The same servo motor drives two joints of a welding robot, each through a first spur stage. One pinion should serve both.

- Motor shaft: 19 diameter, with a 6 wide key to DIN 6885, 21 long, starting 1 from the shaft's end
- First mate: module 2, 110 teeth, 20 wide, at 130 centres, in grease
- Second mate: module 2, 46 teeth, 22 wide, at 66 centres, in oil
- Pressure angle 20°
- Peak torque 19 N m, reversing; up to 3,650 rpm
- The joints must not rattle, but the gears must never bind when warm
- It goes onto the shaft without hammering, since the motor has a resolver and a brake
- Need: 200 a year

Both centre distances lead to 20 teeth: 2 × (20 + 110) / 2 = 130 and 2 × (20 + 46) / 2 = 66. The face is 20 wide, in line with the mates and the 21 key.

At 19 N m the tooth force is 19 / 0.02 = 950 N. Bending is about 950 / (20 × 2 × 0.32) = 74 MPa, so wear on the flanks matters more than strength. That calls for 16MnCr5, turned, hobbed, broached and case-hardened, with the bore ground afterwards.

The bore is 0.01 under the shaft. Warmed by 100 °C it grows about 0.02 and slides on by hand. The keyway's corners leave 4.9 of steel under the tooth roots. Each tooth is thinned by 0.12 for running play.

CAD program (CadQuery, mm):

```python
"""Motor pinion."""

import math
import cadquery as cq

KEY = {19: (6, 2.5)}  # width, height over the shaft: DIN 6885
LIGHT_PRESS = 0.01
LEAD_IN = 0.5


def polar(r, angle):
    return r * math.cos(math.radians(angle)), r * math.sin(math.radians(angle))


MOTOR_PINION = dict(module=2, count=20, width=20, shaft=19)


def teeth(m, count, thinned=0.06):
    """The outline of a 20 degree involute wheel, with a tooth on +x."""
    # thinned: modules taken off each tooth
    pitch, pressure = m * count / 2, math.radians(20)
    base, root, tip = pitch * math.cos(pressure), pitch - 1.25 * m, pitch + m

    def half(r):
        roll = math.acos(min(base / r, 1))
        return math.degrees((math.pi / 2 - thinned) / count + math.tan(pressure) - pressure - math.tan(roll) + roll)

    middle = (base + tip) / 2
    sketch = cq.Workplane("XY").moveTo(*polar(root, -half(base)))
    for k in range(count):
        angle = 360 * k / count
        if k:
            sketch = sketch.lineTo(*polar(root, angle - half(base)))
        sketch = (
            sketch.lineTo(*polar(base, angle - half(base)))
            .threePointArc(polar(middle, angle - half(middle)), polar(tip, angle - half(tip)))
            .lineTo(*polar(tip, angle + half(tip)))
            .threePointArc(polar(middle, angle + half(middle)), polar(base, angle + half(base)))
            .lineTo(*polar(root, angle + half(base)))
        )
    return sketch.close()


def key(shaft, length):
    """The keyway in a hub, on +x of its shaft."""
    width, height = KEY[shaft]
    top, inner = shaft / 2 + height + 0.2, shaft / 2 - 1.5
    return cq.Workplane("XY").center((top + inner) / 2, 0).rect(top - inner, width).extrude(length)


def spur(module, count, width, shaft):
    """Keyed pinions have a light fit, and slide onto their shafts when warmed to 120 C."""
    r = (shaft - LIGHT_PRESS) / 2
    bore = (
        cq.Workplane("XZ")
        .polyline([(0, 0), (r + LEAD_IN, 0), (r, LEAD_IN), (r, width - LEAD_IN), (r + LEAD_IN, width), (0, width)])
        .close()
        .revolve(360, (0, 0), (0, 1))
    )
    return teeth(module, count).extrude(width).cut(bore).cut(key(shaft, width))


result = spur(**MOTOR_PINION)
```
